Each driven wheel of an indoor service robot slides up and down on two upright posts. Please design the post; we need 1,200 a year.

Heights count from the top of a hardened washer, 4 mm thick, on which the post stands. Under it lies the 5 mm chassis plate with an 8.2 mm hole. Two plastic bushes of 12.3 mm bore run on the post: over their travel the lower one sweeps 3 to 38 mm, the upper one 76 to 111 mm. A spring retainer caps the post; its 4 mm end wall starts at 138 mm and has an 8.5 mm hole. A 4 mm tie plate with a 9 mm hole lies on top. Standard M8 locknuts, 9.2 mm high, fit both ends.

Together the two posts take 78 N of drive at the floor, 34 mm below the datum, and 36 N of weight 80 mm inboard. The nuts must be tightened without marking the running surfaces.

Plastic bushes want a hard, smooth track, so I start from ground, hardened 12 mm shafting and leave its surface as bought. Only the ends are turned down, to M8 studs 21 mm long. The body between the shoulders is 138 mm, so the lower shoulder bears on the washer and the upper one on the retainer's end wall. Below, washer, chassis and nut take 18.2 mm of stud; above, wall, tie plate and nut take 17.2 mm.

To hold the post while its nuts are tightened, two flats 10 mm across are milled from 51 to 63 mm. That is 13 mm clear of both bushes' sweeps, so neither ever runs over an edge.

Taken as a cantilever, each post has 78 × 34 / 2 = 1,300 N mm at its foot from the drive, and 36 × 80 / 2 = 1,400 N mm at right angles from the weight. If the stud's core alone bore both, it would see about 74 MPa; the clamped shoulder relieves it.

The part in build123d (millimetres):

```python
"""Guide post. Ground shaft stock, turned down to a threaded stud at each end, with two flats to hold it by while its nuts are tightened."""

from build123d import *

SIDES = (1, -1)  # left, right
CHASSIS_Z, CHASSIS_T = 25, 5
FLOOR = CHASSIS_Z + CHASSIS_T
WHEEL_D = 130
AXLE_Z = WHEEL_D / 2
EAR_HIGH = 64
POST_D = 12
POST_THREAD = 8
POST_STUD = 21
POST_WASHER = (23, 8.4, 4)
POST_FLATS = (10, 12)
POST_FLATS_Z = 91
POST_Z = FLOOR + POST_WASHER[2]
BUSH_FLANGE = (26, 3)
RETAINER = (28, 4)
SPRING_FITTED = 40
SPRING_Z = AXLE_Z + EAR_HIGH + BUSH_FLANGE[1]
RETAINER_TOP = SPRING_Z + SPRING_FITTED + RETAINER[1]


def turned(*profile):
    """A round piece from its half section, as radius and height."""
    with BuildPart() as part:
        with BuildSketch(Plane.XZ):
            Polygon(*profile, align=None)
        revolve(axis=Axis.Z)
    return part.part


POST_L = RETAINER_TOP - RETAINER[1] - POST_Z

stud, guide, top, (across, high) = POST_THREAD / 2, POST_D / 2, POST_L + POST_STUD, POST_FLATS
with BuildPart() as part:
    add(turned((0, -POST_STUD), (stud - 0.8, -POST_STUD), (stud, 0.8 - POST_STUD), (stud, 0), (guide - 0.5, 0), (guide, 0.5), (guide, POST_L - 0.5),
               (guide - 0.5, POST_L), (stud, POST_L), (stud, top - 0.8), (stud - 0.8, top), (0, top)))
    with Locations([(0, k * (across + POST_D) / 2, POST_FLATS_Z - POST_Z) for k in SIDES]):
        Box(POST_D, POST_D, high, mode=Mode.SUBTRACT)

result = part.part
```
